Guides one side of a hydraulic lifting point; it rises and sinks with the crosshead. Heights are from the guide housing's seat on the frame.
- Housing: from -40 to +80 mm. It holds a self-lubricating bronze bush, 50 mm bore, from -27 to +73, and a wiper at each end. Pressing in closes the bush by 0.04 mm.
- Crosshead: the shaft's upper end sits in it at +110 mm lowered and +260 raised. The piston may sink 8 mm further. An M12 x 40 screw comes down through 20 mm of crosshead.
- The vehicle's belly is at -218 mm; nothing may hang below it.
- Side force at the crosshead: 3.7 kN in a hard stop.
- A second shaft runs parallel, 300 mm away.
- Grinding dust. 320 a year.

The shaft has to fill the bush and both wipers at full height, yet stay above the belly when lowered. At 310 mm its lower end is at -50 raised, 10 mm below the housing, and at -208 in the lowest position, 10 mm above the belly line.

Raised, the side force acts 187 mm above the bush: 3,700 x 187 / 12,050 = 57 MPa. Plain C45 is enough. Dust and wipers ask for a hard, smooth skin, so it is turned, ground and hard chromed.

I grind it to 49.7 mm. With 25 µm of chrome and the closed-in bush, about 0.2 mm of play remains, which lets two parallel shafts run without binding.

A 2 mm chamfer leads the lower end through the wipers. The upper end has an M12 thread 24 mm deep, for the 20 mm of screw that reaches it.

The part in FreeCAD (millimetres):

```python
"""Guide shaft. z = 0 is its upper end, 110 above the guide housing's seat when lowered."""

import FreeCAD as App
import Part
from FreeCAD import Vector

GUIDE_D = 50
GUIDE_L = 310
GUIDE_THREAD_L = 24
GUIDE_PLAY = 0.3
PITCH = {3: 0.5, 4: 0.7, 5: 0.8, 6: 1, 8: 1.25, 10: 1.5, 12: 1.75, 16: 2, 20: 2.5}  # ISO 261, coarse


def half_section(*points):
    """The half section of a round piece from (diameter, z) points; a third number chamfers that corner."""
    spots, line = [Vector(p[0] / 2, 0, p[1]) for p in points], []
    for i, p in enumerate(points):
        beside = (spots[i - 1], spots[(i + 1) % len(spots)])
        line += [spots[i] + (other - spots[i]).normalize() * p[2] for other in beside] if len(p) > 2 else [spots[i]]
    return Part.Face(Part.makePolygon(line + [line[0]]))


def blind_thread(size, depth):
    """A tapped hole down from the origin, drilled three pitches deeper."""
    core, floor = size - PITCH[size], depth + 3 * PITCH[size]
    section = half_section((0, 0), (size, 0), (size, -depth), (core, -depth), (core, -floor), (0, -floor - 0.18 * core))
    return section.revolve(Vector(0, 0, 0), Vector(0, 0, 1), 360)


section = half_section((0, -GUIDE_L), (GUIDE_D - GUIDE_PLAY, -GUIDE_L, 2), (GUIDE_D - GUIDE_PLAY, 0, 1), (0, 0))
shaft = section.revolve(Vector(0, 0, 0), Vector(0, 0, 1), 360)
shaft = shaft.cut(blind_thread(12, GUIDE_THREAD_L))

result = shaft
Part.show(result)
```
